One jaw of a bottle gripper consists of two 5 mm steel plates, and this sleeve holds them 23 mm apart, parallel, around the jaw's pivot. Both plates have 14 H7 holes. A flanged plastic bush enters from each end, 12.07 mm in diameter and 8 mm long under a 15 mm flange; the flanges must bear on the sleeve, so that plate thickness doesn't change the jaw's end play. Between 9 and 14 mm above the lower plate's inner face sits an arm with a 15 mm hole, which has to slide on during assembly. A separate pin, 13.3 mm away, also joins the plates and takes the arm's torque. The pivot load is about 72 N, in rinse water up to 60 °C. We make 400 a year, and welding time is short.

Pressing the plates on saves two welds a jaw, so the sleeve gets a seat at each end and a shoulder to set the 23 mm. The seats are 14.03 js7, which is 0.003 to 0.039 mm tight in the H7 holes. The light end of that range is acceptable because the separate pin carries the torque.

Between the seats the diameter is 14.95 mm. The arm slides over it with 0.05 mm of play, and a shoulder of 0.46 mm remains for each plate.

Each seat is 5.25 mm long in a 5 mm plate. The sleeve therefore stands 0.25 mm proud, and the bush flange rests on it and not on the plate. The 12 mm bore runs right through and grips both bushes by 0.07 mm. It leaves a 1 mm wall under the seats.

I turn it from 304 bar, with both seats and the bore in one chucking so that they share an axis.

The part in build123d (millimetres):

```python
"""Driven sleeve."""

from build123d import *

PRESS = 0.03
RUN = 0.05
LEAD = 0.3  # lead-in chamfers
PLATE = 5
TIER_GAP = 23
SLEEVE_D = 15
SLEEVE_SEAT_D = 14
SLEEVE_PROUD = 0.25  # the bushes seat on the sleeve, so the plates' thickness leaves the end play alone
BUSH_D = 12


def outline(corners):
    """A face from corners (x, y, radius)."""
    with BuildSketch(mode=Mode.PRIVATE) as sketch:
        with BuildLine():
            Polyline([c[:2] for c in corners], close=True)
        make_face()
        for x, y, radius in corners:
            if radius:
                fillet(corner(sketch, x, y), radius)
    face = sketch.face()
    return face if face.normal_at().Z > 0 else -face


def corner(sketch, x, y):
    return sketch.vertices().sort_by_distance((x, y, 0))[0]


def stepped(*steps, start=0):
    """Half section of a turned piece, from z = start upward: (diameter, length), or (diameter, length, end diameter) for a cone."""
    points, z = [(0, start)], start
    for d, length, *end in steps:
        points += [p for p in [(d / 2, z)] if p != points[-1]]
        z += length
        points.append(((end[0] if end else d) / 2, z))
    return Plane.XZ * outline([(r, h, 0) for r, h in points + [(0, z)]])


def rims(part, *circles):
    """The round edges (diameter, z) of a piece."""
    return [e for e in part.edges().filter_by(GeomType.CIRCLE) for d, z in circles
            if abs(e.radius - d / 2) < 1e-3 and abs(e.arc_center.Z - z) < 1e-3 and abs(e.normal().Z) > 0.999]


def sleeve(seat, *middle):
    end = PLATE + SLEEVE_PROUD
    with BuildPart() as part:
        revolve(stepped((seat, end), *middle, (seat, end), start=-end), Axis.Z)
        Hole(BUSH_D / 2)
        chamfer(rims(part, (seat, -end), (seat, TIER_GAP + end)), LEAD)
        chamfer(rims(part, (BUSH_D, -end), (BUSH_D, TIER_GAP + end)), 0.2)
    return part.part


result = sleeve(SLEEVE_SEAT_D + PRESS, (SLEEVE_D - RUN, TIER_GAP))
```
